A robot's waist motor stands beside the axis, and this gear takes its drive to the hollow input of the waist reducer. Datum: the input's end face, z = 0, z upward; mm.

- Pinion: module 2, 22 teeth, 120 from the axis, toothed from z = −2 to 22
- Ratio close to 4.5 to 1
- Input: pilot 90 across and 5 high, six M6 threads on a 128 circle
- Bearing for the free end: 100 × 125 × 13, its outer ring in a housing bore from z = 26 to 36.4, which it may slide in
- A fixed cable sleeve, 80 across, passes through the middle
- Room for the toothed part: 208 across, up to z = 26
- Peak torque 201 N m, about 630 rpm, in grease
- 300 a year

The centre distance sets the teeth: 2 × 120 / 2 − 22 = 98, which gives 4.45 to 1. The tip circle is 200, inside the 208 room.

At the peak the teeth carry 201 / 0.098 = 2050 N. Over a face of 20 that is 2050 / (20 × 2) = 51 MPa before the tooth's form factor, modest for hardened 16MnCr5. The steel is chosen for flanks that must last. The blank is turned, then hobbed and hardened. Hardening distorts it by more than the 0.015 mm that k5 allows the bearing's seat, so the seat, its shoulder and the 90 bore are turned with stock left on and ground to size afterwards. The pinion overlaps the face by 2 mm at each end, so small errors in height do not matter.

A hub rises from the wheel to carry the bearing: a shoulder 3 high, then a seat of 100.01 that grips the inner ring lightly. The 90 bore fits the input's pilot and clears the sleeve by 5 mm all round. The six screw heads are sunk 7 deep. Two more holes on a 170 circle hold the blank for machining.

The part in FreeCAD (millimetres):

```python
"""Waist wheel."""

import math
import FreeCAD as App
import Part
from FreeCAD import Vector

GRIP = 0.01  # k5 seats in the inner rings of ball bearings; the outer rings slide in H7
CLEAR = {3: 3.4, 4: 4.5, 5: 5.5, 6: 6.6, 8: 9, 10: 11, 12: 13.5, 16: 17.5, 20: 22}
Z = Vector(0, 0, 1)


def polar(radius, degrees):
    return radius * math.cos(math.radians(degrees)), radius * math.sin(math.radians(degrees))


def circle_of(pcd, count, first=0.0):
    return [polar(pcd / 2, first + 360 * k / count) for k in range(count)]


WAIST_BEARING = (100, 125, 13)
WAIST_MODULE, WAIST_TEETH = 2, (22, 98)


def turned(profile):
    """What an outline of (radius, z) sweeps about Z."""
    points = [Vector(r, 0, z) for r, z in profile]
    return Part.Face(Part.makePolygon(points + points[:1])).revolve(Vector(0, 0, 0), Z, 360)


BACKLASH = 0.1


def flank(module, count, backlash):
    """(radius, half the tooth's angle) from root to tip of a 20 degree involute."""
    pitch = module * count / 2
    base, root = pitch * math.cos(math.radians(20)), pitch - 1.25 * module

    def involute(r):
        angle = math.acos(base / r)
        return math.tan(angle) - angle

    radii = [root + (pitch + module - root) * t for t in (0, 0.1, 0.3, 0.6, 1)]
    return [(r, (math.pi * module / 2 - backlash) / (2 * pitch) + involute(pitch) - involute(r)) for r in radii]


def toothed(module, count, z0, z1, backlash=BACKLASH):
    """A toothed disc, with a tooth on +x."""
    side, edges = flank(module, count, backlash), []
    root, tip = side[0][0], side[-1][0]
    for k in range(count):
        def at(r, angle):
            return Vector(*polar(r, math.degrees(angle) + 360 * k / count), z0)

        rise = [at(r, -a) for r, a in side]
        fall = [at(r, a) for r, a in reversed(side)]
        up, down = Part.BSplineCurve(), Part.BSplineCurve()
        up.interpolate(rise)
        down.interpolate(fall)
        edges += [
            up.toShape(),
            Part.Arc(rise[-1], at(tip, 0), fall[0]).toShape(),
            down.toShape(),
            Part.Arc(fall[-1], at(root, math.pi / count), at(root, math.tau / count - side[0][1])).toShape(),
        ]
    return Part.Face(Part.Wire(edges)).extrude(Vector(0, 0, z1 - z0))


WHEEL_W = 20
module, teeth = WAIST_MODULE, WAIST_TEETH[1]
bore, shoulder = 90, 3
d, _, width = WAIST_BEARING
end = WHEEL_W + shoulder + width
tip, collar, seat = module * (teeth + 2) / 2, (d + 5) / 2, (d + GRIP) / 2

# The rim stands 1 mm proud of the tooth tips, with its chamfers carried on outwards
blank = turned([
    (tip - 0.5, 0), (tip + 1, 1.5), (tip + 1, WHEEL_W - 1.5), (tip - 0.5, WHEEL_W),
    (collar, WHEEL_W), (collar, WHEEL_W + shoulder - 0.5), (collar - 0.5, WHEEL_W + shoulder),
    (seat, WHEEL_W + shoulder), (seat, end - 0.5), (seat - 0.5, end),
    (bore / 2 + 0.5, end), (bore / 2, end - 0.5), (bore / 2, 0.5), (bore / 2 + 0.5, 0),
])
# Half a tooth round, so that the seam falls in a gap
blank.rotate(Vector(0, 0, 0), Z, 180 / teeth)
wheel = blank.common(toothed(module, teeth, -1, end + 1))

screws = circle_of(128, 6)
# Two holes that hold the blank on the mill
ties = circle_of(module * teeth - 26, 2, 90)
holes = [Part.makeCylinder(CLEAR[6] / 2, WHEEL_W + 2, Vector(x, y, -1)) for x, y in screws + ties]
heads = [Part.makeCylinder(11 / 2, 7 + 1, Vector(x, y, WHEEL_W - 7)) for x, y in screws]

result = wheel.cut(holes + heads)
Part.show(result)
```
